- Closes the battery bay in the belly of a toy quadcopter and carries the 14 g cell. The user opens it by hand, without tools, with the craft on its back.
- Datum: craft's centre, y forward, z = 0 at the hull's joint; belly underside at z = -11, its wall 0.9 mm thick.
- Opening: 28 mm wide, from y = -29.2 to 20.7. Its rear edge has a notch 7.4 mm wide and 1.3 deep.
- Hinge: bearing slots 2.2 mm wide, bottoms centred at y = 18, z = -8.8, from 14 to 16.4 mm each side; open upward, capped later.
- Cell: 25 x 38 x 8 mm, rear end at y = -23, lies on the door at z = -9.6. A cradle stops the shut door at that height.
- Behind the cell there is room up to z = -0.9, the underside of the cradle's roof, and 7 mm to each side.
- A camera stands under the belly from y = 21.5 forward and reaches down to z = -24.6; its lower rear edge is rounded to a radius of 2 mm.
- 100,000 a year.

A door that opens without tools and can't get lost needs hinge and catch in the same piece, so I mould all of it in ABS.

The plate is 1.4 mm thick and flush with the belly, with 0.2 mm of gap at its sides. Two shallow recesses leave a rim and a middle rib. At the front it curls up round the hinge line. Two 2 mm pins, 2.4 mm long, drop into the slots from inside.

The latch uses the height behind the cell: a U spring, 12.4 mm wide and 1.35 thick, gives a long bending length in little floor area. Two barbs reach 0.65 mm over the belly's rear edge. Between them a tab stands 3.5 mm proud and ends in a lip for a fingertip; the notch lets this lip pass when the door is put in from inside. By estimate it frees at about 4 N, which is to be tested. A nib on the plate ends the stroke before the spring is overstrained. Opened, the door leans on the camera at about 96 degrees.

CAD program (build123d, mm):

```python
"""Battery door. In the coordinates of the shells."""

import math
from build123d import *

WALL = 0.9  # of the shells
PLAY = 0.1  # on each side, between mouldings that nest
LEAD_IN = 0.3
BELLY = 11  # depth of the body
FLOOR = WALL - BELLY
DOOR_THICK = 1.4
DOOR_TOP = DOOR_THICK - BELLY
CELL_Y = -4
BAY_W, BAY_REAR, DOOR_GAP = 28, -29.2, 0.2
HINGE_Y = 18
KNUCKLE_R = 2.2
HINGE_PIN = 2
HINGE_PIN_L = 2.4
HINGE_Z = KNUCKLE_R - BELLY
DOOR_RECESS = (10.4, 36, 0.45)  # two of them leave a rim and a middle rib
LATCH_W, LATCH_THICK, LATCH_Y, LATCH_R, LATCH_Z, LATCH_CATCH, LATCH_SWING = 12.4, 1.35, -26.3, 2.5, -3.6, 0.65, 7
LATCH_PIVOT = LATCH_Z + LATCH_R - LATCH_THICK / 2
LATCH_TAB, LATCH_LIP, LATCH_LIP_W = 3.5, 1.3, 7  # the tab ends in a lip for a fingertip, between the two barbs
LATCH_BARB_Z, LATCH_LEAN = FLOOR + 0.05, 0.12  # the barbs' seat, and the draft over the spring's height
LATCH_STOP_W = 2.4  # nib that ends the thumb's stroke, and the window in the spring through which it is moulded


def abreast(x, y, z=0):
    """A place and its mirror image across y."""
    return [(x, y, z), (-x, y, z)]


def latch_outline():
    """The latch seen from behind: drafted, and narrowed to the tab."""
    lip, half = LATCH_LIP_W / 2, LATCH_W / 2
    side = [(lip - LATCH_LEAN / 2, -BELLY - LATCH_TAB), (lip, -BELLY), (half, -BELLY), (half, LATCH_BARB_Z + 0.8), (half - LATCH_LEAN, LATCH_Z + LATCH_R + PLAY)]
    with BuildPart() as outline:
        with BuildSketch(Plane.XZ):
            Polygon(*side, *[(-x, z) for x, z in side[::-1]], align=None)
        extrude(amount=2 * BAY_W)
    return outline.part


half, rear, inner = BAY_W / 2 - DOOR_GAP, BAY_REAR + DOOR_GAP, LATCH_R - LATCH_THICK
back, tab, catch, barb = LATCH_Y - LATCH_R, -BELLY - LATCH_TAB, LATCH_BARB_Z, BAY_REAR - LATCH_CATCH
stroke, lean = (LATCH_PIVOT + BELLY) * math.tan(math.radians(LATCH_SWING)), LATCH_LEAN
with BuildPart() as latch:  # U spring with two barbs and a thumb tab
    with BuildSketch(Plane.YZ):
        with Locations((LATCH_Y, LATCH_Z)):
            Circle(LATCH_R)
            Circle(inner, mode=Mode.SUBTRACT)
            Rectangle(2 * LATCH_R, LATCH_R, align=(Align.CENTER, Align.MIN), mode=Mode.INTERSECT)
        Polygon((LATCH_Y + inner, LATCH_Z), (LATCH_Y + inner + 0.1, -BELLY), (LATCH_Y + LATCH_R + 0.1, -BELLY), (LATCH_Y + LATCH_R, LATCH_Z), align=None)
        Polygon((back, LATCH_Z), (back - lean, tab), (back + LATCH_THICK - lean, tab), (back + LATCH_THICK, LATCH_Z), align=None)
    extrude(amount=LATCH_W / 2, both=True)
    for side in (1, -1):
        with BuildSketch(Plane.YZ.offset(side * LATCH_LIP_W / 2)):
            Polygon((back, catch + 3), (barb, catch + 0.8), (barb, catch + 0.3), (back - lean, catch - 0.15), (back, catch - 0.15), align=None)
        extrude(amount=side * (LATCH_W - LATCH_LIP_W) / 2)
    with BuildSketch(Plane.YZ):
        Polygon((back, tab + 1.2), (back - LATCH_LIP, tab + 0.9), (back - LATCH_LIP, tab), (back, tab), align=None)
    extrude(amount=LATCH_LIP_W / 2, both=True)
    add(latch_outline(), mode=Mode.INTERSECT)
    with Locations((0, back + LATCH_THICK - 0.1, DOOR_THICK / 2 - BELLY)):
        Box(LATCH_STOP_W, 2 * LATCH_R, BELLY, align=(Align.CENTER, Align.MIN, Align.MIN), mode=Mode.SUBTRACT)
with BuildPart() as door:
    with BuildSketch(Plane.YZ):  # plate, curled up round the hinge
        with Locations((HINGE_Y, HINGE_Z)):
            Circle(KNUCKLE_R)
            Circle(KNUCKLE_R - DOOR_THICK, mode=Mode.SUBTRACT)
            Rectangle(KNUCKLE_R, KNUCKLE_R, align=(Align.MIN, Align.MAX), mode=Mode.INTERSECT)
        with Locations((rear, -BELLY)):
            Rectangle(HINGE_Y - rear, DOOR_THICK, align=Align.MIN)
    extrude(amount=half, both=True)
    with BuildSketch(Plane.XY.offset(DOOR_TOP)):
        with Locations(*abreast(half / 2 - 0.5, CELL_Y + 1)):
            RectangleRounded(*DOOR_RECESS[:2], 1.5)
    extrude(amount=-DOOR_RECESS[2], mode=Mode.SUBTRACT)
    for side in (1, -1):
        with BuildSketch(Plane.YZ.offset(side * half)):  # lug
            with Locations((HINGE_Y, HINGE_Z)):
                Circle(KNUCKLE_R)
                Rectangle(KNUCKLE_R, KNUCKLE_R, align=Align.MAX)
        extrude(amount=-side * (WALL + 0.3))
        with BuildSketch(Plane.YZ.offset(side * half)):  # pin
            with Locations((HINGE_Y, HINGE_Z)):
                Circle(HINGE_PIN / 2)
        extrude(amount=side * HINGE_PIN_L)
    chamfer([door.edges().sort_by(Axis.X)[k] for k in (0, -1)], LEAD_IN)
    with Locations((0, LATCH_Y + inner + 0.1, -BELLY)):
        Box(LATCH_W + 2, 2 * LATCH_R, DOOR_THICK, align=(Align.CENTER, Align.MAX, Align.MIN), mode=Mode.SUBTRACT)
        Box(LATCH_STOP_W, 2 * inner + 0.18 - stroke, DOOR_THICK, align=(Align.CENTER, Align.MAX, Align.MIN))
    add(latch.part)

result = door.part
```
